Our robot shows its state by a glowing band all round its body. Please design the translucent cover, 200 a year.

It sits between two black discs, each of 243.5 mm radius: a plastic trim sheet below and a steel deck above, 25 mm apart. Spacers hold that distance, so the cover carries no weight. Inside, an LED strip faces outward at 227.5 mm radius, halfway up. Its ends stop 8 degrees apart, 32 mm, at the right rear, where its lead comes in. The light should look like an even band, not a row of dots. The robot drives forward most of the time, and people see its front and sides first.

The cover is touched, and it is wiped daily with disinfectants that may contain alcohol.

An even glow needs a diffusing material and some distance from the LEDs. Opal acrylic, 3 mm thick, with its inside at 241 mm radius, leaves 13.5 mm in front of the strip.

That doesn't hide the gap between the strip's ends, which is 2.4 times as wide as this distance (32 / 13.5): the band will show a dark patch at the right rear. Before the robot is built, the strip must run on across the gap until its ends meet, 32 mm more, with its lead passing below it. The cover can stay as drawn.

At 200 a year a mould for a 488 mm ring wouldn't pay. A straight strip is laser-cut and bent hot round a drum. Bending it cold would leave about 19 MPa in its surface for good (3,000 MPa x 1.5 / 242.5), and acrylic under stress crazes when alcohol touches it.

The strip is 25 mm high and fills the space between the discs. Its outside is at 244 mm, 0.5 mm proud of them, so it covers their edges' small errors.

The two ends meet at the rear, where the joint is seen least, with a 0.4 mm gap.

The part in build123d (millimetres):

```python
"""Light ring."""

import math
from build123d import *

BODY_R = 242.5
WALL = 3
SEAM = 0.4
RING_H = 25
RING_R = 244


def polar(radius, bearing):
    return radius * math.sin(math.radians(bearing)), -radius * math.cos(math.radians(bearing))


def rolled(radius, thickness, height, first, last):
    """A strip rolled round z from one bearing to another; radius is its outside."""
    with BuildPart() as strip:
        with BuildSketch(Plane((0, 0, 0), x_dir=(*polar(1, first), 0), z_dir=(*polar(1, first - 90), 0))):
            with Locations((radius, 0)):
                Rectangle(thickness, height, align=(Align.MAX, Align.MIN))
        revolve(axis=Axis.Z, revolution_arc=last - first)
    return strip.part


SEAM_ANGLE = math.degrees(SEAM / 2 / BODY_R)

with BuildPart() as ring:
    add(rolled(RING_R, WALL, RING_H, 180 + SEAM_ANGLE, 540 - SEAM_ANGLE))

result = ring.part
```
